- One of three mounts that hold a thin plastic wheel arch to a robot's frame. The arch must come off for service and return to the same place.
- Datum: centre line of a 30 mm slotted rail, on its top face, where the mount crosses it.
- Arch: the middle of the mount's spot on its inner face is 96 mm outboard, 9 mm forward and 23 mm below the datum. The surface there faces outward, 20 degrees upward and 5.5 degrees forward. Leave 2 mm before it, to take up the spread of formed plastic.
- A mudguard lies at least 33 mm below the rail's top, out to 51 mm outboard.
- The arch weighs under 1 kg; allow for a hand pressing down with 50 N at this mount.
- Left and right sides mirror each other. Six a year.

A plain bent strip can serve both sides, since it is symmetrical about its length. It is 24 mm wide, cut from 3 mm 5052.

It lies flat on the rail, turned 5.5 degrees forward from square so that it faces the arch, and runs on level to 83 mm from its screw, then bends down by 70 degrees so that the tab lies parallel to the arch. The tab is bonded there with an elastic bead, 20 x 20 x 2, which fills the gap; it has no hole, so no screw shows outside. The arch then comes off by the M6 screw at the rail, with the stay still on it.

A hand's 50 N bends the strip at the rail's edge with 50 x 80 = 4,000 N mm. The section's modulus is 24 x 9 / 6 = 36 mm³, so the stress is 111 MPa, which this alloy bears without a set.

The strip stays above the mudguard until it is well outboard of it. The end at the rail is rounded, and the piece is tumbled.

The model, in FreeCAD:

```python
"""Arch front stay."""

import math
import FreeCAD as App
import Part
from FreeCAD import Vector

FRAME = 30
FRAME_Y = 243
SIDE_RAIL_Z = 515
SKIN = 3
ARCH_AT, ARCH_LINE = (25, 291), [(0, 355), (198, 355), (203, 350), (267, 326), (292, 208)]
STAY_T = 3
STAY_W = 24
BOND = 2
UP = Vector(0, 0, 1)
CLEAR = {3: 3.4, 4: 4.5, 5: 5.5, 6: 6.6, 8: 9}


def polar(r, angle, centre=(0, 0)):
    return centre[0] + r * math.cos(math.radians(angle)), centre[1] + r * math.sin(math.radians(angle))


def arch_spot(angle, y):
    """A point on the conical shoulder of the left arch, and the way out of it."""
    (r0, y0), (r1, y1) = ARCH_LINE[2:4]
    x, z = polar(r0 + (r1 - r0) * (y0 - y) / (y0 - y1), angle, ARCH_AT)
    slope = math.hypot(r1 - r0, y0 - y1)
    out_x, out_z = polar((y0 - y1) / slope, angle)
    return Vector(x, -y, z), Vector(out_x, -(r1 - r0) / slope, out_z)


def stay_plan():
    """The line of the stay's underside, and the normal of its pad"""
    rail = SIDE_RAIL_Z + FRAME / 2
    skin, out = arch_spot(105, 342)
    pad = skin - out * (SKIN + BOND)
    run = Vector(out.x, out.y, 0).normalize()
    at = Vector((pad.y + FRAME_Y) / run.y, 0, pad.z - rail)
    normal = Vector(out.dot(run), 0, out.z)
    tab = Vector(normal.z, 0, -normal.x)
    under = at - normal * STAY_T
    return [Vector(-STAY_W / 2, 0, 0), under - tab * (under.z / tab.z), under + tab * (STAY_W / 2)], normal


def bend_edge(shape, corner):
    """The edge across the strip at this corner of its section."""
    return [e for e in shape.Edges if e.CenterOfMass.distanceToPoint(corner) < 0.01]


line, normal = stay_plan()
other = [
    line[0] + UP * STAY_T,
    line[1] + (UP + normal) * (STAY_T / (1 + UP.dot(normal))),
    line[2] + normal * STAY_T,
]

section = Part.Face(Part.makePolygon(line + other[::-1] + line[:1]))
section.translate(Vector(0, -STAY_W / 2, 0))
strip = section.extrude(Vector(0, STAY_W, 0))

# inside and outside of the bend
strip = strip.makeFillet(STAY_T, bend_edge(strip, line[1]))
strip = strip.makeFillet(2 * STAY_T, bend_edge(strip, other[1]))

# round end on the frame
end = [e for e in strip.Edges
       if e.BoundBox.XMax < -STAY_W / 2 + 0.01 and abs(abs(e.CenterOfMass.y) - STAY_W / 2) < 0.01]
strip = strip.makeFillet(STAY_W / 2 - 1, end)

strip = strip.cut(Part.makeCylinder(CLEAR[6] / 2, STAY_T))

result = strip
Part.show(result)
```
